- Links the two lifting spindles of a height-adjustable machine table, so that one hand crank turns both equally.
- Datum: midway between the columns, x to the right. The spindles' input sleeves have 12.04 mm hexagon sockets, at x = -388.5 to -348 and 347.5 to 388.
- The column walls have 16 mm holes. Nothing may stand out past the left column's face at x = -393.
- Two shaft collars, bore 14, sit against the columns' inner faces, each with an M6 set screw from below.
- The crank's socket is a 12.2 mm hexagon, open at x = 410 and closed at x = 548 when stowed. It slides out 95 mm along a 4.1 mm slot, and a 4 x 18 grooved pin at x = 518, upright in the stowed position, must stop it.
- Load: 100 N by hand at 250 mm, so 25 N m. The left spindle takes half.
- Dry workshop, up to 50 turns a shift. 300 a year.

The sockets ask for a 12 mm hexagon, so bright hexagon bar needs only sawing and one drilled hole. Round bar would need a hexagon milled at three places.

It runs from x = -392 to 548, 940 mm long. That fills the left sleeve and stops 1 mm inside the column's face; on the right it reaches the bottom of the crank's socket. Pulled out, the crank still grips 43 mm.

Away from the pin hole, even a 12 mm round inside the hexagon sees only 16 × 25,000 / (π × 12³) = 74 MPa, which 42CrMo4 carries easily. With half the torque, that round twists about 3° over the 736 mm between the columns. On a 3 mm lead, that is under 0.03 mm of height.

The corners measure 13.9 mm and pass the 14 mm collars. The 4 mm hole for the stop pin goes through two flats, so the drill starts square. Zinc plating protects the bar.

The model, in FreeCAD:

```python
"""Hexagon shaft."""

import math
import FreeCAD as App
import Part
from FreeCAD import Vector

CRANK_HEX = 12
HEX_X = (-392, 548)
CRANK_STOP_X = 518
RIGHT = Vector(1, 0, 0)
UP = Vector(0, 0, 1)


def polar(r, angle, about=(0, 0)):
    return about[0] + r * math.cos(math.radians(angle)), about[1] + r * math.sin(math.radians(angle))


def hexagon(flats, x):
    points = [Vector(x, *polar(flats / math.sqrt(3), 60 * k)) for k in range(6)]
    return Part.Face(Part.makePolygon(points + points[:1]))


shaft = hexagon(CRANK_HEX, HEX_X[0]).extrude(RIGHT * (HEX_X[1] - HEX_X[0]))
shaft = shaft.cut(Part.makeCylinder(4 / 2, 2 * CRANK_HEX, Vector(CRANK_STOP_X, 0, -CRANK_HEX), UP))

result = shaft
Part.show(result)
```
